- Small platform at the top of a drone's antenna mast.
- It carries a satellite receiver with a built-in compass: 57 mm across, flat underneath, 40 g, stuck on with an adhesive pad. The receiver must sit square to the mast.
- Datum: the receiver's underside, with the mast's axis through its centre.
- Mast: 8 mm tube with a 5 mm bore, upright, ending 3 mm below the datum.
- The receiver's 3 mm cable runs down inside the mast.
- Vibration from six propellers, heavy landings at three times gravity, spray mist.
- Nothing magnetic near the compass.
- 200 a year.

The compass rules out ordinary steel, and 6061-T6 is light and non-magnetic. The load is tiny: 40 g at three times gravity is 1.2 N. Squareness matters more, so the head is turned with its bore and its top face on one axis.

The top is a disc 36 mm across, enough for the adhesive pad while the receiver overhangs and hides it. The rim is 2 mm thick. Underneath, a cone runs down into a slim sleeve, which stiffens the disc where it joins.

An 8.1 mm bore takes 14 mm of the mast, nearly twice its diameter, with 0.1 mm of play for adhesive. The tube stops against a shoulder 3 mm below the top. A 6 mm hole through that shoulder passes the cable straight into the mast.

The part in OpenSCAD (millimetres):

```openscad
// Mast head.

$fn = 96;

mast_d = 8;
mast_head_h = 17;

mast_r = mast_d / 2 + 0.05;
// (radius, z) corners
mast_head = [
    [3, 0], [18, 0], [18, -2], [9, -3], [6, -9], [5.5, -mast_head_h],
    [mast_r, -mast_head_h], [mast_r, -3], [3, -3]
];

rotate_extrude()
    polygon(mast_head);
```
